I need a support that sits across the side of an upright steel tube, 203.2 mm in diameter. Pairs of them carry either a valve cabinet or an air bottle, up to about 20 kg a pair, on an arm that turns slowly by hand. From the tube's axis, the cabinet and bottle seat on a flat plane 133.35 mm out. Each support takes two M8 screws, 95 mm either side of the tube's centre plane, which reach up to 13 mm into it. The screws come from outside, and there is no access behind. It works indoors. Four go into each machine, so 400 a year.

A flat bar does this with almost no work. The seat is 133.35 mm from the axis and the tube's surface is at 101.6, so a 31.75 mm deep bar just touches the tube and puts its outer face on the plane. S355 welds readily to the tube.

I saw it 230 mm long, which leaves 16 mm of steel beyond each thread, and 22 mm high, which leaves 7 mm of steel above and below an M8. The threads are blind and 16 mm deep: enough for a screw that enters 13 mm, and closed at the back where nobody can reach. They are tapped after welding, so heat and spatter don't spoil them and the two bars of a pair can be tapped to match.

CAD program (build123d, mm):

```python
"""Carrier bar. The origin is the bar's middle: x runs along the bar, y outward and z up, and the tube's axis stands at y = -117.475."""

from build123d import *

METRIC = {4: (0.7, 7, 3, 7, 2.8, 3.2), 5: (0.8, 8.5, 4, 8, 3.5, 4.7), 6: (1, 10, 5, 10, 4, 5.2), 8: (1.25, 13, 6, 13, 5.3, 6.8), 10: (1.5, 16, 8, 16, 6.4, 8.4),
          12: (1.75, 18, 10, 18, 7.5, 10.8), 16: (2, 24, 14, 24, 10, 14.8), 20: (2.5, 30, 17, 30, 12.5, 18)}
BLIND = {4: 8, 5: 10, 6: 13, 8: 14, 10: 20, 12: 24, 16: 30}  # depth of a blind thread
BAR_THREAD = 16  # depth of this bar's M8 threads
CARRIER = 31.75
CARRIER_T = 22.225
CARRIER_L = 230
CARRIER_SCREW_AT = 95
X = (1, 0, 0)
Y = (0, 1, 0)
SIDES, ARC = (1, -1), "arc"


def facing(point, way, across=None):
    """A place whose z points along way."""
    return Plane(point, x_dir=across or (Y if abs(way[0]) > 0.9 else X), z_dir=way).location


def section(*points):
    """The half section of a round piece from (diameter, z); a third number chamfers that corner, and ARC in its place makes the point the middle of an arc."""
    spots, edges, ends = [Vector(p[0] / 2, 0, p[1]) for p in points], [], []
    for k, (p, spot) in enumerate(zip(points, spots)):
        if len(p) == 2:
            ends.append([spot])
        elif p[2] == ARC:
            ends[-1].append(spot)
        else:
            ends += [[spot + (other - spot).normalized() * p[2]] for other in (spots[k - 1], spots[(k + 1) % len(spots)])]
    for start, (end, *_) in zip(ends, ends[1:] + ends[:1]):
        if (end - start[0]).length > 1e-6:
            edges.append(Edge.make_three_point_arc(*start, end) if len(start) == 2 else Edge.make_line(start[0], end))
    return Face(Wire(edges))


def tap(size, depth=None):
    """A blind tapped hole along -z at each current location, with the drill's run-out and point."""
    depth, pitch = depth or BLIND[size], METRIC[size][0]
    core, floor = round(size - pitch + 1e-6, 1), -depth - 2 * pitch
    add(Solid.revolve(section((0, 0), (size, 0), (size, -depth), (core, -depth), (core, floor), (0, floor - 0.3 * core)), 360, Axis.Z), mode=Mode.SUBTRACT)


with BuildPart() as bar:
    Box(CARRIER_L, CARRIER, CARRIER_T)
    with Locations(*[facing((s * CARRIER_SCREW_AT, CARRIER / 2, 0), Y) for s in SIDES]):
        tap(8, BAR_THREAD)

result = bar.part
```
